The tail fin drives a small robot fish by pushing water sideways. Datum: the fin's joint axis, x aft, z up from the fish's centre line.

- It is held in a slot 4.2 mm wide, open aft, from x 34.8 to 45. Three M3 screws cross the slot at x 39, z −8.5, 0 and 8.5.
- It must stay above the keel, at z −63, and within x 129, so that the fish fits its case.
- Normal use: ±20° beats at 2 Hz.
- Worst case: someone grabs the tip, up to 3.5 N m about the joint.
- Children handle it, in fresh and pool water.
- 60 a year, plus spares.

The grab sets the thickness. At the lower tip, 86 mm from the axis, 3.5 N m is 41 N. The weakest place is the neck of the lower lobe, 26 mm wide and 36 mm from the tip: 41 × 36/(26 × 4²/6) = 21 MPa. Printed PA12 breaks near 45 MPa, so a 4 mm blade holds, and it fills the slot with 0.1 mm each side.

It is printed with the blade flat, so bending runs along the layers and does not peel them apart. No tool is needed, and spares come from the same file.

The blade is a crescent, about 100 mm tall, with the lower lobe longer but still above the keel. Its curved edges are chamfered by 1.2 mm and its tips rounded. On each side a C-shaped rib, open aft, stands out 14 mm from the middle plane and stiffens the centre. The root has three 3.4 mm holes.

The part in CadQuery (millimetres):

```python
"""Fin. A crescent blade with a C-shaped rib on each side, open aft."""

import cadquery as cq

M3_CLEAR = 3.4
YOKE_WEB = (32.5, 45)
FIN_T, FIN_ROOT, FIN_SCREW_X, FIN_SCREW_PITCH = 4, 35, 39, 8.5
FIN_UPPER = [(FIN_ROOT, 19.5), (49, 31.5), (63, 39), (81, 44.5)]
FIN_TRAIL = [(81, 44.5), (74.5, 29.5), (70.5, 17), (68.5, -2.5), (71, -20), (77.5, -36.5), (87.5, -59)]
FIN_LOWER = [(87.5, -59), (67.5, -49.5), (53.5, -39.5), (FIN_ROOT, -22)]
RIB_X, RIB_SPAN, RIB_T, RIB_REACH = (52, 54.5, 65.5, 69.5), 41, 4.5, 14


def block(x0, x1, y0, y1, z0, z1):
    center = ((x0 + x1) / 2, (y0 + y1) / 2, (z0 + z1) / 2)
    return cq.Workplane("XY", origin=center).box(abs(x1 - x0), abs(y1 - y0), abs(z1 - z0))


def side(y):
    """The plane at y with sketch axes x and z; its normal points to the left."""
    return cq.Workplane("XZ", origin=(0, y, 0))


def fin_screws():
    return [(FIN_SCREW_X, k * FIN_SCREW_PITCH) for k in (-1, 0, 1)]


plan = [(RIB_X[0], RIB_REACH), (RIB_X[2], RIB_REACH), (RIB_X[3], FIN_T / 2)]
window = block(RIB_X[1], 90, -20, 20, RIB_T - RIB_SPAN / 2, RIB_SPAN / 2 - RIB_T).edges("|Y").fillet(2)
ribs = (
    cq.Workplane("XY", origin=(0, 0, -RIB_SPAN / 2))
    .polyline(plan + [(x, -y) for x, y in reversed(plan)])
    .close()
    .extrude(RIB_SPAN)
    .edges("|Y")
    .edges("<X")
    .fillet(2.5)
    .cut(window)
    .union(block(YOKE_WEB[1] + 0.5, RIB_X[0] + 1, -FIN_T, FIN_T, -16.5, 14.5))
)

# The two tips are rounded; the root stays sharp.
curves = side(FIN_T / 2).spline(FIN_UPPER).spline(FIN_TRAIL).spline(FIN_LOWER).wire()
blade = curves.val().fillet(2.8).close()
fin = (
    side(FIN_T / 2)
    .newObject([blade])
    .toPending()
    .extrude(FIN_T)
    .faces("|Y")
    .edges("not %LINE")
    .chamfer(1.2)
    .union(ribs)
    .cut(side(0).pushPoints(fin_screws()).circle(M3_CLEAR / 2).extrude(FIN_T, both=True))
)

result = fin
```
